- Carries a swinging worm drive of 3 kg on the side of a round body. Datum: the body's axis and lower face.
- Body: 190 across, M5 threads at -38°, -55° and -72°, height 20.5. A groove, 188 across, from 30 to 34 high, offers a ledge.
- Pivot pin: seat 22, pressed in at x 52, y -102.5; its collar stands at height 14.
- Stop post: 10 mm shank at x 85.4, y -108, turned by a spanner from below and locked by an M4 screw from the front.
- The drive's block swings above 15, from x 28 to 96, outside radius 104.5. Its back lies at y -85, and comes to y -80.5 as it swings out by 6°.
- A guard and the worm wheel pass over at 35; from -32° on, the guard reaches down to 17. A pump flange reaches to x 13.
- A dial gauge needs an M4 thread near the mesh, left of x 28. The worm's hub, 19 across, reaches to x 27 there, its axis at y -115, height 42.
- In a jam: pivot 2.6 kN, up to height 42; post 1.1 kN at height 19.
- Number: 40 a year.

The worm's height and distance from the wheel depend on this piece, so saddle and pin bore are milled in one set-up from a single block of 304.

A lip at height 30 rests on the body's ledge, 0.8 deep, and sets the height; the three M5 screws pull the saddle in. Their counterbores leave 4 of metal under the heads.

The shelf is 13 thick, from 1 to 14. That gives pin and post a long seat against tipping, and room for the M4 jam screw at mid-thickness. The wall behind the shelf ends at radius 102.5, 2 clear of the block; two of the M5 heads stand 1.5 out of it and clear the block by 0.4. Right of x 65 the wall ends at y -79.5, 1 clear of the block when that is swung out. Its top at 33 passes under guard and wheel. Inner corners have a radius of 3.3 for the cutter.

At the left a lug, 8 wide with its top at 28, holds the gauge's M4 thread. The thread opens in the lug's front face, at x 23.5, height 21. In the top it would lie under the worm's hub, which leaves a 4 mm stud only 5 of height, so no gauge could be fitted with the worm in mesh.

CAD program (build123d, mm):

```python
"""Bracket. Saddle on the body, with a shelf for pivot and stop post, and a tapped lug that holds a dial gauge. Origin under the pivot."""

from math import cos, radians, sin, tan
from build123d import *

PITCH = {2: 0.4, 2.5: 0.45, 3: 0.5, 4: 0.7, 5: 0.8, 6: 1, 8: 1.25}
TAP_DRILL = {2: 1.6, 2.5: 2.05, 3: 2.5, 4: 3.3, 5: 4.2, 8: 6.8}
TAP_DEPTH = {2: 5, 2.5: 7, 3: 8, 4: 8.5, 5: 7.5, 8: 12}
CLEAR = {2: 2.4, 2.5: 2.9, 3: 3.4, 4: 4.5, 5: 5.5}
COUNTERBORE = {3: 6, 5: 9.5}
DRILL_POINT = 118
EDGE, CUTTER_R = 0.4, 3.3
SHIM_RING_T = 0.5
BODY_D = 190
CORE_D = 143
CENTRES = 115
WORM_Z = 42
GUARD_D = 217
BLOCK_DOWN = 27
PIVOT_X = 52
PIVOT_OFFSET = 12.5
PIVOT_Y = PIVOT_OFFSET - CENTRES
BUSH_FLANGE_T = 2.5
BUSH_SINK = 3.5
PIN_SEAT_D = 22
PIN_COLLAR_T = 1.5
BLOCK_Z = WORM_Z - BLOCK_DOWN
PIN_COLLAR_Z = BLOCK_Z + BUSH_SINK - BUSH_FLANGE_T - SHIM_RING_T
BRACKET_Z, BRACKET_TOP_Z, BRACKET_LEFT, BRACKET_RIGHT, BRACKET_FRONT = 1, 33, 19.5, 99, -125
BRACKET_WALL_Y, BRACKET_CORNER, BRACKET_END_ANGLE = -79.5, [(BRACKET_RIGHT, -71), (95, -67)], -33
LUG_W, LUG_TOP_Z = 8, 28
SHELF_RIGHT, BRACKET_WALL_R = 93, 102.5
LEDGE_Z = 30
LEDGE_BORE = 188.4
BRACKET_SCREW_ANGLES, BRACKET_SCREW_Z, BRACKET_SCREW_R = (-38, -55, -72), 20.5, 99
SHELF_Z = PIN_COLLAR_Z - PIN_COLLAR_T
SHELF_T = SHELF_Z - BRACKET_Z
LOCK_X = 86
POST_Y = -108
POST_THROW = 0.6
POST_SHANK_D = 10
JAM_D = 4
POST_X, JAM_Z = LOCK_X - POST_THROW, BRACKET_Z + SHELF_T / 2
ON_BASE = (Align.CENTER, Align.CENTER, Align.MIN)
TO_RIGHT = Rot(0, 90, 0)
TO_FRONT = Rot(90, 0, 0)
DOWN = Rot(180, 0, 0)


def polar(r, angle):
    return r * cos(radians(angle)), r * sin(radians(angle))


def radial(r, angle, z):
    """A place on a cylinder about z, looking outward."""
    return Rot(0, 0, angle) * Pos(r, 0, z) * TO_RIGHT


def point_depth(d):
    return d / 2 / tan(radians(DRILL_POINT / 2))


def stepped_hole(*steps):
    """A hole of (diameter, depth) steps, sunk along -z from each current place."""
    outline = [(0, steps[0][1]), *steps] + [(0, steps[-1][1])] * (steps[-1][0] > 0)
    half = Face(Wire.make_polygon([(d / 2, 0, -depth) for d, depth in outline]))
    add(Solid.revolve(half, 360, Axis.Z), mode=Mode.SUBTRACT)


def plain_hole(d, depth, above=1):
    stepped_hole((d, -above), (d, depth))


def drill_depth(d):
    """A blind thread is drilled three pitches deeper than it is tapped."""
    return TAP_DEPTH[d] + 3 * PITCH[d]


def tapped_hole(d):
    core, depth, drilled = TAP_DRILL[d], TAP_DEPTH[d], drill_depth(d)
    stepped_hole((d, -1), (d, depth), (core, depth), (core, drilled), (0, drilled + point_depth(core)))


def counterbored_hole(d, above, depth):
    """Placed at the face that the screw's head bears on."""
    stepped_hole((COUNTERBORE[d], -above), (COUNTERBORE[d], 0), (CLEAR[d], 0), (CLEAR[d], depth))


BRACKET_CENTRE = Pos(-PIVOT_X, -PIVOT_Y)
BRACKET_HOLES = [BRACKET_CENTRE * radial(BRACKET_SCREW_R, angle, BRACKET_SCREW_Z - BRACKET_Z) for angle in BRACKET_SCREW_ANGLES]
POST_HOLE = BRACKET_CENTRE * Pos(POST_X, POST_Y, 0) * DOWN
JAM_HOLE = BRACKET_CENTRE * Pos(POST_X, BRACKET_FRONT, JAM_Z - BRACKET_Z) * TO_FRONT
# In the lug's front face, as the worm's hub stands over its top
LUG_HOLE = BRACKET_CENTRE * Pos(BRACKET_LEFT + LUG_W / 2, BRACKET_FRONT, (SHELF_Z + LUG_TOP_Z) / 2 - BRACKET_Z) * TO_FRONT


def bracket_plan():
    with BuildSketch() as plan, Locations(BRACKET_CENTRE):
        Polygon((BRACKET_LEFT, BRACKET_FRONT), (SHELF_RIGHT, BRACKET_FRONT), (BRACKET_RIGHT, BRACKET_WALL_Y), *BRACKET_CORNER,
                polar(GUARD_D / 2, BRACKET_END_ANGLE), polar(CORE_D / 2, BRACKET_END_ANGLE), (BRACKET_LEFT, BRACKET_WALL_Y), align=None)
        Circle(LEDGE_BORE / 2, mode=Mode.SUBTRACT)
    return plan.sketch


tall = BRACKET_TOP_Z - BRACKET_Z
with BuildPart() as bracket:
    extrude(bracket_plan(), tall)
    # The saddle ends under a lip, which sets the worm's axis level
    with Locations(BRACKET_CENTRE):
        Cylinder(BODY_D / 2, LEDGE_Z - BRACKET_Z, align=ON_BASE, mode=Mode.SUBTRACT)
    for left, level in ((0, LUG_TOP_Z), (BRACKET_LEFT + LUG_W, SHELF_Z)):
        with BuildSketch(Plane.XY.offset(level - BRACKET_Z)) as step:
            with Locations(BRACKET_CENTRE * Pos(left, BRACKET_WALL_Y)):
                Rectangle(GUARD_D, CENTRES, align=(Align.MIN, Align.MAX))
            with Locations(BRACKET_CENTRE):
                Circle(BRACKET_WALL_R, mode=Mode.SUBTRACT)
            fillet(step.vertices(), CUTTER_R)
        extrude(amount=tall, mode=Mode.SUBTRACT)
    with Locations((0, 0, SHELF_T)):
        stepped_hole((PIN_SEAT_D + 2 * EDGE, 0), (PIN_SEAT_D, EDGE), (PIN_SEAT_D, tall))
    with Locations(*BRACKET_HOLES):
        counterbored_hole(5, tall, tall)
    with Locations(POST_HOLE):
        plain_hole(POST_SHANK_D, SHELF_T)
    with Locations(JAM_HOLE):
        plain_hole(JAM_D, POST_Y - BRACKET_FRONT)
    with Locations(LUG_HOLE):
        tapped_hole(4)

result = bracket.part
```
